One contact of a fuse holder has to grip a fuse cap and lead 10 A on to a screw terminal, at up to 80 °C; 120,000 are needed a year. Take the terminal screw's axis and the part's seat as datum. The 10.3 mm cap swings in from the front and comes to rest with its axis 11 above the seat at 17 from the screw, sloping down 10 degrees away from it. The housing is 14.4 wide and leaves a well for the grip between 13.2 and 20.8 from the screw. Beyond the well is a slot 1.1 high and 2.4 deep. Between well and screw stands a 1.5 mm wall, centred 5.95 from the screw, with an opening 1.1 high that reaches 2.6 to one side of the part's middle and 5 to the other. The terminal's cage is 8.8 wide inside and 10 long, and its M5 screw presses straight on the part at up to 2.5 N m.

Contact force must last for years in the warm, so I use phosphor bronze, 0.8 mm thick, stamped and silver plated. One strip does the whole job, with no joint between cap and terminal.

Two jaws, 7 wide, stand 9.6 apart. The cap spreads each by 0.35 mm, and with the base flexing too that gives roughly 10 N a side. Their lips flare to 11.2 mm, so a cap that swings in finds its way. With the cap in, the lips spread by nearly 0.6 mm a side, to about 13.9 outside, which leaves 0.2 clear on each side in the 14.4 housing. That is why they flare by only 0.8: with 1.1 they would reach about 14.5 and rub. Bends have an inside radius of two thicknesses, so that the bronze doesn't crack.

The tail is 6.2 wide and runs through the whole cage. Where it crosses the wall it is notched to 5 mm, which locks it lengthwise against pulling wires, though only by a 0.5 mm shoulder on the opening's narrow side. The notch leaves the smallest section, 4 mm², or 2.5 A/mm² at 10 A. At the other end a short toe enters the slot and keeps the clip down when the fuse is pulled out.

The part in build123d (millimetres):

```python
"""Fuse clip. Its seat is z = 0, and the terminal screw's axis stands at x = 0, y = 30.5.

Paired sizes are for the holder's lower and upper contact; this is the upper one.
"""

from build123d import *

SHEET = 1
RIB = 1.5
PLAY = 0.2
FUSE_D = 10.3
CLIP_T, TAIL_W, NOTCH_W, TOE_L = 0.8, 6.2, 5, 2.2
JAW_Y, JAW_W, JAW_H, JAW_BITE, TOE_Y = (18.5, 13.5), (6, 7), (11.8, 14.2), (0.25, 0.35), (12, 9.7)
FLARE_L, FLARE_OUT = 2.5, (1.1, 0.8)  # the upper lips spread further with the cap in
TERMINAL_Y = 30.5
CAGE_L = 10
BULKHEAD_Y = TERMINAL_Y - CAGE_L / 2 - PLAY - RIB / 2


def bent(points, t=SHEET, radius=SHEET):
    """Section of a strip, bent along this middle line."""
    with BuildSketch() as section:
        with BuildLine():
            FilletPolyline(*points, radius=radius + t / 2)
        trace(line_width=t)
    return section.sketch


def both_sides(half):
    return [(-x, y) for x, y in reversed(half)] + half


upper = True

jaw, y, width, top = (FUSE_D + CLIP_T) / 2 - JAW_BITE[upper], JAW_Y[upper], JAW_W[upper], JAW_H[upper]
lip, edge, toe = [(jaw + FLARE_OUT[upper], top + FLARE_L)] if upper else [], y - width / 2 - 0.6, TOE_Y[upper] - TOE_L
with BuildPart() as clip:
    with BuildSketch(Plane.XZ.offset(-y)):
        add(bent(both_sides([(jaw, CLIP_T / 2), (jaw, top), *lip]), CLIP_T, 2 * CLIP_T))
    extrude(amount=width / 2, both=True)
    if not upper:  # the lower cap comes end on
        with BuildSketch(Plane.XY.offset(top)):
            add(bent([(jaw, y), (jaw, edge), (jaw + FLARE_OUT[upper], edge - FLARE_L)], CLIP_T, 2 * CLIP_T))
            mirror(about=Plane.YZ)
        extrude(amount=-4.5)
    with BuildSketch() as tail:
        with Locations((0, toe)):
            Rectangle(TAIL_W, TERMINAL_Y + CAGE_L / 2 - toe, align=(Align.CENTER, Align.MIN))
        fillet(tail.vertices(), 1)
        with Locations((0, BULKHEAD_Y)), GridLocations(NOTCH_W + 2, 0, 2, 1):
            Rectangle(2, RIB + 2 * PLAY, mode=Mode.SUBTRACT)
    extrude(amount=CLIP_T)

result = clip.part
```
